All the relays and terminals of a control cabinet sit on one panel, wired on the bench and then put in through the front. Sizes are from the cabinet's centre line and its underside. The front opening runs 420 to each side, and from 25 to 655 up. Four M6 pillars at ±345, 190 and 585 up, carry the panel. It takes device rails at 150, 340 and 540, and wiring ducts at 230, 450 and 630, all with M4 screws at 0 and ±350; also an upright duct at 382, screwed at 230 and 630. Cables rising through the floor need tying below the terminals: six between -26 and 170, 98 in front of the panel; one at 268, 55 in front; one at 312, on the panel. The door's wire loom needs a clip with an M6 screw at -366, 480 up, 209 in front. About 12 kg in all.

One sheet can be panel, cable rest and loom bracket at once. I cut it by laser from 3 mm galvanised steel, which needs no paint.

The flat part is 810 wide and runs from 52 to 652 up, so it passes the opening. Its lower edge is folded forward by 115 as an apron from -50 to 282. Pairs of slots in the apron, and one pair in the panel itself, take the cable ties.

At the left edge a strip 30 wide is folded forward, and then inward to a seat 209 in front of the panel, with an M6 thread for the loom's clip. The whole panel, arm included, stays within 413 of the centre line.

Twenty M4 threads hold rails and ducts, so nobody needs to reach behind for nuts. Four 6.6 holes meet the pillars.

CAD program (CadQuery, mm):

```python
"""Mounting plate.

x = 0 is the cabinet's centre line, y = 1700 its underside, and z = 0 the panel's front face, with z toward the front.
In the constants, Y is the depth from the cabinet's front, and Z the height, again with the underside at 1700.
"""

import cadquery as cq

SIDES = (-1, 1)
CLEAR = {3: 3.4, 4: 4.5, 5: 5.5, 6: 6.6, 8: 9, 10: 11, 12: 13.5, 16: 17.5}
CLIP_D = 20
CLIP_T = 1
CLIP_REACH = 21
TIE_SLOT = (7, 4)
TIE_SLOT_PITCH = 12
FRAME_T = 3
PANEL_X, PANEL_Z, PANEL_Y = 405, (1752, 2352), 390  # mounting plate
APRON_X, APRON_Y, APRON_Z = (-50, 282), 275, 1745  # its lower edge is folded forward; the cables that come up through the floor are tied on there
APRON_TIE_Y, HEATER_TIE_X, HOSE_TIE_X, SWITCH_TIE_X, CONDUIT_TIES = 292, -26, 60, (95, 120, 145, 170), ((268, 335), (312, 1768))  # the last: (x, y) on the apron, (x, z) on the plate
PANEL_BOLTS = [(s * 345, z) for s in SIDES for z in (1890, 2285)]
DIN_Z, DIN_L, DIN_SCREW_X = (1850, 2040, 2240), 720, (-350, 0, 350)
DUCT_Z = (1930, 2150, 2330)
DUCT = (40, 60)
SIDE_DUCT_X, SIDE_DUCT_Z = (DIN_L + DUCT[0]) / 2 + 2, (DUCT_Z[0], DUCT_Z[-1])  # an upright duct joins their right ends
LOOM_ARM_W = 30
LOOM_CLIPS = (cq.Vector(-345, 170, 2180), cq.Vector(-385, 30, 2080))  # the door's loom hangs in a loop between two arms, clear of both flanges with the door open


def about(size, middle=0):
    return (middle - size / 2, middle + size / 2)


def mid(pair):
    return (pair[0] + pair[1]) / 2


def span(pair):
    return pair[1] - pair[0]


def tie_slots(plane, centres, upright=False):
    """Two slots astride each centre, for a tie round wires that run along u, or along v if upright."""
    places = [(u + off, v) if upright else (u, v + off) for u, v in centres for off in about(TIE_SLOT_PITCH)]
    wide, high = TIE_SLOT[::-1] if upright else TIE_SLOT
    normal = "|Y" if plane.zDir.y else "|Z"
    return cq.Workplane(plane).pushPoints(places).rect(wide, high).extrude(FRAME_T).edges(normal).fillet(1)


seat = LOOM_CLIPS[0] + cq.Vector(-CLIP_REACH, CLIP_D / 2 + CLIP_T, 0)
edge, ahead = -PANEL_X - 2 * FRAME_T, PANEL_Y - seat.y - FRAME_T / 2

plate = (
    cq.Workplane("XY")
    .moveTo(0, mid(PANEL_Z))
    .rect(2 * PANEL_X, span(PANEL_Z))
    .extrude(-FRAME_T)
    .edges("|Z")
    .fillet(5)
    .pushPoints(PANEL_BOLTS)
    .hole(CLEAR[6])
    .pushPoints([(x, z) for x in DIN_SCREW_X for z in DIN_Z + DUCT_Z] + [(SIDE_DUCT_X, z) for z in SIDE_DUCT_Z])
    .hole(4)
    .cut(tie_slots(cq.Plane.named("XY", (0, 0, -FRAME_T)), CONDUIT_TIES[1:]))
)

apron_end = PANEL_Y - APRON_Y
apron = (
    cq.Workplane("YZ", origin=(APRON_X[0], 0, 0))
    .polyline([
        (PANEL_Z[0], -FRAME_T),
        (APRON_Z - FRAME_T, -FRAME_T),
        (APRON_Z - FRAME_T, apron_end),
        (APRON_Z, apron_end),
        (APRON_Z, 0),
        (PANEL_Z[0], 0),
    ])
    .close()
    .extrude(span(APRON_X))
    .edges(cq.selectors.NearestToPointSelector((mid(APRON_X), APRON_Z, 0)))
    .fillet(FRAME_T)
    .edges(cq.selectors.NearestToPointSelector((mid(APRON_X), APRON_Z - FRAME_T, -FRAME_T)))
    .fillet(2 * FRAME_T)
)
apron_face = cq.Plane.named("XZ", (0, APRON_Z, 0))
apron = apron.cut(
    tie_slots(apron_face, [(x, PANEL_Y - APRON_TIE_Y) for x in (HEATER_TIE_X, HOSE_TIE_X, *SWITCH_TIE_X)], upright=True)
).cut(tie_slots(apron_face, [(x, PANEL_Y - y) for x, y in CONDUIT_TIES[:1]]))

# the door loom's arm
outer, inner = about(FRAME_T, edge)
back, front = about(FRAME_T, ahead)
arm = (
    cq.Workplane("XZ", origin=(0, seat.z + LOOM_ARM_W / 2, 0))
    .polyline([
        (-PANEL_X, -FRAME_T),
        (outer, -FRAME_T),
        (outer, front),
        (seat.x + CLIP_REACH, front),
        (seat.x + CLIP_REACH, back),
        (inner, back),
        (inner, 0),
        (-PANEL_X, 0),
    ])
    .close()
    .extrude(LOOM_ARM_W)
    .edges("|Y")
    .filter(lambda e: abs(e.Center().x - inner) < 0.01)
    .fillet(FRAME_T)
    .edges("|Y")
    .filter(lambda e: abs(e.Center().x - outer) < 0.01)
    .fillet(2 * FRAME_T)
    .cut(cq.Workplane("XY", origin=(seat.x, seat.z, back)).circle(6 / 2).extrude(FRAME_T))
)

result = plate.union(apron).union(arm)
```
